The rudder hangs behind a foam fin and above an elevator, and has to miss the elevator at full travel.

Datum: the point where the hinge line passes the boom's axis, level with it and 3.9 mm to its right. The line leans 15 degrees aft and lies on the fin's right face. The fin ends 0.6 mm ahead of it, is 7.8 mm thick there with sides closing in by 0.086 mm per mm each, and reaches 125 mm above the boom's axis. With the elevator fully up, its trailing edge stands 15 mm above the axis, 29 mm aft of the datum.

A film hinge lets the rudder swing 25 degrees each way. Its horn sits on the left face, 40 mm up the hinge line and 13 mm behind it, on a 4 x 6 mm peg that passes through to a plate on the right. The stalled servo gives 0.16 N m. Numbers: 40 a year.

First the foot: I cut it level, 21 mm above the boom's axis, which leaves about 6 mm over the raised elevator. The top is level too, 1 mm below the fin's.

The chord is 28 mm. The sides continue the fin's taper and end in a 3 mm trailing edge, about as thin as I want foam that gets handled.

Because the hinge is on the right face, swinging left closes the gap. The front face is therefore bevelled, 30 degrees from square to the left side, so 25 degrees of travel doesn't jam it. The nose starts 0.6 mm behind the hinge line.

An oblong hole, 4.1 x 6.1 mm, takes the horn's peg and keeps it from turning. It is cut square to the left face, where the horn seats. The piece is routed from EPP sheet, the bevel with a vee cutter, and needs no tool of its own.

The model, in FreeCAD:

```python
"""Rudder. The origin is the horn's seat on the left face: x runs down along the hinge line, y aft and z out of that face."""

import math
import FreeCAD as App
import Part
from FreeCAD import Vector

BOND = 0.1  # glue line
EDGE = 3  # foam trailing edges
FIN_T = 9
FIN_TOP = 125
FIN_RAKE = 15
HINGE_GAP, BEVEL, TAPER_LEAD = 1.2, 30, 7  # the gap opens into a vee, measured square to the horn's seat; the tail's taper starts ahead of its hinges
RUDDER_FOOT, RUDDER_CHORD, RUDDER_HORN_UP = 21, 28, 40
RUDDER_TOP = FIN_TOP - 1
FIN_SLOPE = (FIN_T - EDGE) / 2 / (RUDDER_CHORD + TAPER_LEAD)
HORN_PEG_Y = 13
HORN_PEG, HORN_PEG_R = (4, 6), 1.8  # the oblong peg clocks the horn
X = Vector(1, 0, 0)
Y = Vector(0, 1, 0)
Z = Vector(0, 0, 1)

# In the hinge's frame, x runs along the hinge line, y aft and z out of the taped face.
thick = EDGE + 2 * FIN_SLOPE * RUDDER_CHORD
tilt = math.degrees(math.atan(FIN_SLOPE))
peg = App.Placement(Vector(RUDDER_HORN_UP, HORN_PEG_Y, FIN_SLOPE * HORN_PEG_Y - thick),
                    App.Rotation(X, tilt) * App.Rotation(Y, 180))
to_horn = peg.inverse()


def tan(degrees):
    return math.tan(math.radians(degrees))


def wedge():
    """The corners (y, z) of a control surface's section. Its trailing edge stands square to the horn's seat."""
    corners = []
    for y, slant in ((HINGE_GAP / 2, tan(BEVEL + tilt)), (RUDDER_CHORD, FIN_SLOPE)):
        drop = (thick - 2 * FIN_SLOPE * y) / (1 + FIN_SLOPE * slant)
        corners.append([(y, -FIN_SLOPE * y), (y + slant * drop, -FIN_SLOPE * y - drop)])
    return corners[0] + corners[1][::-1]


def peg_hole():
    """Feature: the hole for a horn's peg."""
    width, length = [size + BOND for size in HORN_PEG]
    hole = Part.makeBox(width, length, 30, Vector(-width / 2, -length / 2, -15))
    return hole.makeFillet(HORN_PEG_R, [e for e in hole.Edges if abs(e.Length - 30) < 1e-6])


def level_end(z, y):
    """The point at y on the rudder's level end at height z, seen square to the horn's seat."""
    rake = math.radians(FIN_RAKE)
    origin = to_horn.multVec(Vector(z / math.cos(rake), 0, -thick / 2))
    up = to_horn.Rotation.multVec(Vector(math.cos(rake), -math.sin(rake), 0))
    return Vector(origin.x - (y - origin.y) * up.y / up.x, y, -FIN_T)


section = [to_horn.multVec(Vector(0, y, z)) for y, z in wedge()]
strip = Part.Face(Part.makePolygon(section + section[:1])).extrude(X * (-2 * FIN_TOP))

fore, aft = -RUDDER_CHORD, RUDDER_CHORD
outline = [level_end(RUDDER_FOOT, fore), level_end(RUDDER_FOOT, aft),
           level_end(RUDDER_TOP, aft), level_end(RUDDER_TOP, fore)]
span = Part.Face(Part.makePolygon(outline + outline[:1])).extrude(Z * (2 * FIN_T))

result = strip.common(span).cut(peg_hole()).removeSplitter()
Part.show(result)
```
